This is the turning cap of a small outrunner motor: it joins the shaft to a steel ring with twelve magnets, and carries the propeller. Heights count from the motor's mounting face: the shaft has a 2.02 mm collar above a flange at 7.3 mm; the ring, 15.2 mm outside and 13.8 mm in its bore, ends at 6.8 mm; the magnets, each a 24° arc 3 mm tall, end at 6.2 mm and must be evenly spaced while their adhesive sets; the fixed coils reach 6.65 mm, out to 5.4 mm radius, and need cooling air; the fixed bearing tube inside them, 5 mm outside, ends at 6.9 mm; and the propeller's hub, 5.5 mm tall, sits at 9.3 mm, with two M2 holes 5 mm apart. It passes on 6.2 mN m and 0.85 N of thrust at 19,000 rpm, and 32,000 are wanted each year.

At 19,000 rpm the bell must be light and run true, so it is turned from 7075-T6. The 2.0 bore presses on the shaft's collar down to the flange, and the roof there is 2.0 thick.

The inside roof at 7.3 clears the coils by 0.65 and the bearing tube by 0.4. A spigot of 13.76 centres the steel ring, with 0.02 a side for adhesive, and a shoulder at 6.8 stops it. The end of the spigot is cut into twelve fingers, 0.8 tall. The slots between them are 24.5° wide, so each 24° magnet drops into its place and needs no jig.

Ten windows open the sloping roof over the coils for air and take out weight. The spokes between them are about 0.8 wide at the narrowest. The top is flat to 8.4 diameter as the propeller's seat. Two M2 holes, 5 apart, match the hub for owners who want screws. They go right through the roof, over the fixed tube, so M2 x 7 is the longest screw allowed: it ends at 7.8, with 1.5 of thread in the bell. An M2 x 8 would reach 6.8 and jam the motor on the tube.

The part in build123d (millimetres):

```python
"""Bell."""

import math
from build123d import *

M2 = 2.0
LEAD_IN = 0.1
BELL_D = 15.2
RING_BORE = 13.8
RING_TOP = 6.8
MAGNETS = 12
MAGNET_ARC = 24
GLUE = 0.02
SPIGOT_Z, SPIGOT_BORE, BELL_ROOF, BELL_ROOF_R = 6.2, 12.4, 7.3, 5.7
FINGER_H, FINGER_PLAY = 0.8, 0.5  # a comb on the bell's spigot spaces the magnets; the play is in degrees
BELL_TOP, BELL_FLAT_R, BELL_RIM, BELL_BEVEL = 9.3, 4.2, 7.2, (7.0, 7.8)
WINDOWS, WINDOW_FLOOR = 10, 7.0
WINDOW = [(4.7, 0, 1.0), (6.05, -0.7, 0.8), (6.05, 0.7, 0.8)]
BELL_BORE = 2.0  # reamed, to press on the shaft's collar
HUB_HOLES = 5.0


def polar(distance, angle):
    return distance * math.cos(math.radians(angle)), distance * math.sin(math.radians(angle))


def belt(circles):
    """The face inside a band laid anticlockwise round circles (x, y, r); it passes inside those with a negative r."""
    runs = []
    for (x0, y0, r0), (x1, y1, r1) in zip(circles, [*circles[1:], circles[0]]):
        way = math.atan2(y1 - y0, x1 - x0) - math.asin((r1 - r0) / math.hypot(x1 - x0, y1 - y0))
        along, out = Vector(math.cos(way), math.sin(way)), Vector(math.sin(way), -math.cos(way))
        runs.append((Vector(x0, y0) + out * r0, Vector(x1, y1) + out * r1, along))
    edges = []
    for (start, end, along), (after, _, _) in zip(runs, [*runs[1:], runs[0]]):
        edges += [Edge.make_line(start, end), Edge.make_tangent_arc(end, along, after)]
    return Face(Wire(edges))


def turned(points):
    """The half section (r, z) of a round piece."""
    return Plane.XZ * Face(Wire.make_polygon([(r, z) for r, z in points]))


def bell_section():
    spigot, tips = RING_BORE / 2 - GLUE, SPIGOT_Z - FINGER_H
    return [(BELL_BORE / 2, BELL_ROOF + LEAD_IN / 2), (BELL_BORE / 2 + LEAD_IN / 2, BELL_ROOF), (BELL_ROOF_R, BELL_ROOF), (SPIGOT_BORE / 2, RING_TOP),
            (SPIGOT_BORE / 2, tips), (spigot, tips), (spigot, RING_TOP), (BELL_D / 2, RING_TOP), (BELL_D / 2, BELL_RIM), BELL_BEVEL,
            (BELL_FLAT_R, BELL_TOP), (BELL_BORE / 2, BELL_TOP)]


with BuildPart() as bell:
    revolve(turned(bell_section()))
    with BuildSketch(Plane.XY.offset(SPIGOT_Z)):
        with PolarLocations(0, MAGNETS):
            Polygon(*[polar(r, side * (MAGNET_ARC + FINGER_PLAY) / 2) for r, side in ((BELL_D, -1), (BELL_D, 1), (BELL_FLAT_R, 1), (BELL_FLAT_R, -1))], align=None)
    extrude(amount=-FINGER_H, mode=Mode.SUBTRACT)
    with BuildSketch(Plane.XY.offset(WINDOW_FLOOR)):
        with PolarLocations(0, WINDOWS, 180 / WINDOWS):
            add(belt(WINDOW))
    extrude(amount=BELL_TOP, mode=Mode.SUBTRACT)
    with PolarLocations(HUB_HOLES / 2, 2):
        Hole(M2 / 2, depth=2 * BELL_TOP)

result = bell.part
```
